A 206 mm wafer platen turns by hand on a short post. I need the rotating piece between them. Datum: the post's top, on the axis.

- Bearings: two 10 x 19 x 5 mm, 8 mm apart, the upper one flush with the post's top. Their inner rings are 12.9 mm across. Between them a spacer, 8 mm long and 10.05 mm in bore, sits on the spindle. A cap with an M4 screw clamps these rings from below, and the spacer keeps that force off the balls.
- Drag: washers of 20 mm bore and 28 mm outside lie on the post. They are 3 mm high when fitted and push up with 40 N.
- Platen: a 20 mm recess, 2.5 mm deep, in its underside, and M4 screws at x = ±25, y = ±25 that reach 4.5 mm below it.
- The post's own M4 screws lie under the hub, also at ±25, ±25. They are tightened with the hub in place, using a 3 mm key from above.

Someone may press the rim, 103 mm out, with 30 N. The wafer's face must not wobble in the camera's picture. 200 a year.

Each joint could add wobble, so spindle, flange and spigot are one piece, turned from an aluminium 6061-T6 slug and anodised. The spindle is cut first; flange and spigot follow with the finished rim held in soft jaws.

The spindle is 10 mm across and 17.8 mm long. The bearings end at 18 mm, so the cap meets the lower ring and not the spindle. A push on the rim bends it with 30 N x 103 mm = 3.1 N m, about 32 MPa at its root, which aluminium bears easily.

Above it a shoulder 12.8 mm across and 0.5 mm high touches only the upper inner ring. Then a 19.9 mm step centres the drag washers and gives them their 3 mm.

The flange, 82 mm across and 6 mm thick, holds the platen's four threads. A spigot 2 mm high centres the platen. Two 5 mm holes lie 35.4 mm from the axis, as far out as the post's screws; turning the hub brings them over each screw in turn.

The part in CadQuery (millimetres):

```python
"""Platen hub."""

import math
import cadquery as cq

RUN = 0.04
CHAMFER = 0.5
JOURNAL_CHAMFER = 0.3
TABLE_HOLE = 25
POST_H = 22.5
BEARING_BORE, BEARING_W = 10, 5
BEARING_GAP = 8
SHOULDER_D = 12.8
SHOULDER_H = 0.5
BEARING_FLOOR = POST_H - 2 * BEARING_W - BEARING_GAP
DRAG_RING, DRAG_SHIM, DRAG_PILOT_D = (20.2, 28, 1.5), (20, 28, 0.3), 19.9  # an acetal ring lies on the post, round a step of the hub
DRAG_WAVE_FITTED = 0.9  # between two shims; 40 N on the ring hold the platen with 0.09 N m
HUB_GAP = DRAG_RING[2] + 2 * DRAG_SHIM[2] + DRAG_WAVE_FITTED
KEY_HOLE_D, KEY_HOLE_X = 5, round(TABLE_HOLE * math.sqrt(2), 1)  # in the hub: a key passes them to the post's screws
SPINDLE_SHORT = 0.2  # the spindle ends inside the lower bearing, so that the cap clamps its ring
HUB_D = 82
HUB_T = 6
SPIGOT_D = 20
SPIGOT_H = 2
SPINDLE_TAP = 10.5
PITCH = {2: 0.4, 2.5: 0.45, 3: 0.5, 4: 0.7, 5: 0.8, 6: 1, 8: 1.25}

r, shoulder, end, top = BEARING_BORE / 2, SHOULDER_D / 2, BEARING_FLOOR - POST_H + SPINDLE_SHORT, HUB_GAP + HUB_T
pilot, spigot = DRAG_PILOT_D / 2, (SPIGOT_D - RUN) / 2

# the half section (r, z) of the turned piece
section = [
    (0, end), (r - JOURNAL_CHAMFER, end), (r, end + JOURNAL_CHAMFER), (r, 0), (shoulder, 0), (shoulder, SHOULDER_H),
    (pilot - JOURNAL_CHAMFER, SHOULDER_H), (pilot, SHOULDER_H + JOURNAL_CHAMFER), (pilot, HUB_GAP),
    (HUB_D / 2 - CHAMFER, HUB_GAP), (HUB_D / 2, HUB_GAP + CHAMFER),
    (HUB_D / 2, top), (spigot, top), (spigot, top + SPIGOT_H - CHAMFER), (spigot - CHAMFER, top + SPIGOT_H), (0, top + SPIGOT_H),
]
hub = cq.Workplane("XZ").polyline(section).close().revolve(360, (0, 0, 0), (0, 1, 0))

hub = (
    hub.copyWorkplane(cq.Workplane("XY", origin=(0, 0, top)))
    .rarray(2 * TABLE_HOLE, 2 * TABLE_HOLE, 2, 2)
    .hole(4, HUB_T)
    .pushPoints([(-KEY_HOLE_X, 0), (KEY_HOLE_X, 0)])
    .hole(KEY_HOLE_D, HUB_T)
)

# Blind thread; the core hole goes two pitches deeper.
hub = (
    hub.faces("<Z").workplane(origin=(0, 0, end))
    .hole(4, SPINDLE_TAP)
    .faces("<Z").workplane(origin=(0, 0, end))
    .hole(4 - PITCH[4], SPINDLE_TAP + 2 * PITCH[4])
)

result = hub
```
